Four light lines, a vacuum tube and three cables, follow the pre-aligner's slide in a free loop over 71 mm of travel. This arm holds the loop's moving end.

It is screwed to the left face of the spindle's bracket, 22 mm from the spindle's axis. That face has two M3 threads, 6 mm in front of and behind the axis. The lines lie in a clamp 36 mm wide and 12 mm deep, front to back. Its flat underside sits 13 mm below those threads, its middle 24 mm out from the face and 6 mm in front of the axis. Two M3 screws 29 mm apart close it from above and need threads below. In front, the lines leave into the loop; close behind the clamp they come up from below.

A pulley of 25 mm radius turns on the spindle, its top 4 mm under the clamp's seat. A lifting yoke stays 24 mm above the seat. Build rate: 300 a year.

The load is only the lines, so space shapes this part. It is an angle of 2 mm DC01, laser-cut, bent, drilled, tumbled and nickel-plated: a 19 mm leg against the bracket and a shelf reaching 44 mm out.

The shelf passes over the pulley, where 4 mm are free; 2 mm of sheet leaves 2 mm. The leg's top stays 5 mm under the yoke.

At the bend the arm is 30 mm wide. From 6 mm out, the shelf narrows to 18 mm, because the lines rise behind the clamp. It ends 3 mm past the clamp both in front and behind, so no line has to bend over a wide ledge.

The clamp's screws need more thread than 2 mm of sheet gives, so the shelf has two 4.2 mm holes for M3 clinch nuts, 29 mm apart. The nuts hang under the sheet but lie outside the pulley's rim.

The model, in OpenSCAD:

```openscad
// Cable arm. Carries the moving end of the cable loops.
// Origin on the bracket's face, level with the shelf's top and in line with the spindle's axis; -y is the front.

$fn = 96;
eps = 0.01;

SIDES = [1, -1];

CLEAR_M3 = 3.4;
CLINCH_M3 = 4.2;  // shank
BRACKET_T = 2;
WALL_X = 50;
RAIL_SINK = 1;
GUIDE_H = 13;
RAIL_X = WALL_X + RAIL_SINK;
SCREW_X = RAIL_X - GUIDE_H;
CARRIAGE_T = 16;
BRACKET_W = 2 * (SCREW_X - CARRIAGE_T);
CLAMP_SCREWS = [for (s = SIDES) [s * 14.5, 0]];
CLAMP_X = -46;
ARM_CLAMP_Y = -6;
ARM_TOP = 112;
ARM_W = 30;
ARM_LEG = 19;
ARM_NOSE = 20;
ARM_NOSE_W = 18;
ARM_SCREWS = [for (s = SIDES) [s * 6, 125]];

clamp_x = CLAMP_X + BRACKET_W / 2;
nose_x = clamp_x - ARM_NOSE;

function arc(centre, r, from, to, steps = 24) =
    [for (i = [0:steps])
        let (a = from + (to - from) * i / steps)
        centre + r * [cos(a), sin(a)]];

// The section of a sheet with its heel at x = 0; the bend has an inside radius of t.
module folded(nose, leg, t) {
    centre = [-2 * t, t];
    polygon(concat(
        [[nose, -t]],
        arc(centre, 2 * t, -90, 0),
        [[0, leg], [-t, leg]],
        arc(centre, t, 0, -90),
        [[nose, 0]]
    ));
}

module arm() {
    difference() {
        rotate([90, 0, 0])
            linear_extrude(ARM_W, center = true)
                folded(nose_x, ARM_LEG, BRACKET_T);

        // the lines rise here, behind the clamp
        pocket_y = ARM_CLAMP_Y + ARM_NOSE_W / 2;
        translate([nose_x - eps, pocket_y, -BRACKET_T - eps])
            cube([-3 * BRACKET_T - nose_x + eps,
                  ARM_W / 2 - pocket_y + eps,
                  BRACKET_T + 2 * eps]);

        for (p = CLAMP_SCREWS)
            translate([clamp_x + p[0], ARM_CLAMP_Y + p[1], -BRACKET_T - eps])
                cylinder(d = CLINCH_M3, h = BRACKET_T + 2 * eps);

        for (p = ARM_SCREWS)
            translate([-BRACKET_T - eps, p[0], p[1] - ARM_TOP])
                rotate([0, 90, 0])
                    cylinder(d = CLEAR_M3, h = BRACKET_T + 2 * eps);
    }
}

arm();
```
